An operator's console for a cutting line, 1,190 mm high, stands on this part, which ties it to a concrete floor with M12 anchors. From the middle of the console's rear face, its upright sheet tray is 510 mm wide and 100 mm deep, and its desk reaches 300 mm forward at a width of 514 mm, starting 20 mm above the floor; an earth wire with an M6 ring lug ends inside the tray, 60 mm to one side and 50 mm forward. Someone may pull the top forward with 300 N, the hall is dusty, and 30 are made a year.

A pull of 300 N at 1,190 gives 357 N m of tipping moment. A flat plate that reaches past the desk turns this into a small pull on the anchors, so I laser cut it from 10 mm S235.

It measures 540 by 324, from 12 behind the rear face to 312 forward, which leaves a margin round the tray for its weld. The four 13.5 holes lie 200 to each side, 50 and 250 forward. When the console tips over the front edge, the rear pair acts at 262, so each anchor takes about 357/(2 × 0.262) = 680 N.

Across the full width the plate sees at most 357,000/(540 × 10²/6) = 40 MPa. Its thickness also gives the M6 earth screw a full thread, so no stud is welded on. The plate's top is 10 below the desk's lower edge. Corners are rounded to 12.

CAD program (build123d, mm):

```python
"""Console base."""

from build123d import *

UP = (0, 0, 1)
ADD, CUT = Mode.ADD, Mode.SUBTRACT
HERE = [Location()]
CLEAR = {3: 3.4, 4: 4.5, 5: 5.5, 6: 6.6, 8: 9, 10: 11, 12: 13.5, 16: 17.5, 20: 22}


def pair(size, middle=0):
    return [middle - size, middle + size]


def grid(xs, ys, zs, way=UP):
    """Places on a grid, their z pointing along way. For a screw: the seat of its head."""
    xs, ys, zs = (v if isinstance(v, list) else [v] for v in (xs, ys, zs))
    return [Plane((x, y, z), z_dir=way).location for x in xs for y in ys for z in zs]


def nest(outer, *inner):
    """Every inner place within every outer one."""
    return [a * b for a in outer for b in nest(*inner)] if inner else list(outer)


CONSOLE_W = 510
DESK_D = 300
CONSOLE_BASE_T = 10
CONSOLE_EARTH = [Pos(-60, 50, CONSOLE_BASE_T) * Rot(0, 0, 180)]


def rod(d, z0, z1, at=HERE, mode=ADD):
    with Locations(*nest(at, [Pos(0, 0, (z0 + z1) / 2)])):
        Cylinder(d / 2, abs(z1 - z0), mode=mode)


def slab(plane, outline, t, radius=0, mode=ADD):
    """An outline on a plane, t thick along its normal, its corners rounded."""
    with BuildSketch(plane, mode=Mode.PRIVATE) as sketch:
        Polygon(*outline, align=None)
        if radius:
            fillet(sketch.vertices(), radius)
    extrude(sketch.sketch, amount=t, dir=plane.z_dir, mode=mode)


def rectangle(x, y):
    (x0, x1), (y0, y1) = (s if isinstance(s, (tuple, list)) else pair(s / 2) for s in (x, y))
    return [(x0, y0), (x1, y0), (x1, y1), (x0, y1)]


def holes(seats, d, depth):
    rod(d, -depth, 0, seats, CUT)


with BuildPart() as base:
    slab(Plane.XY, rectangle(CONSOLE_W + 30, (-12, DESK_D + 12)), CONSOLE_BASE_T, radius=12)
    holes(grid(pair(200), [50, 250], CONSOLE_BASE_T), CLEAR[12], CONSOLE_BASE_T)  # floor anchors
    holes(CONSOLE_EARTH, 6, CONSOLE_BASE_T)

result = base.part
```
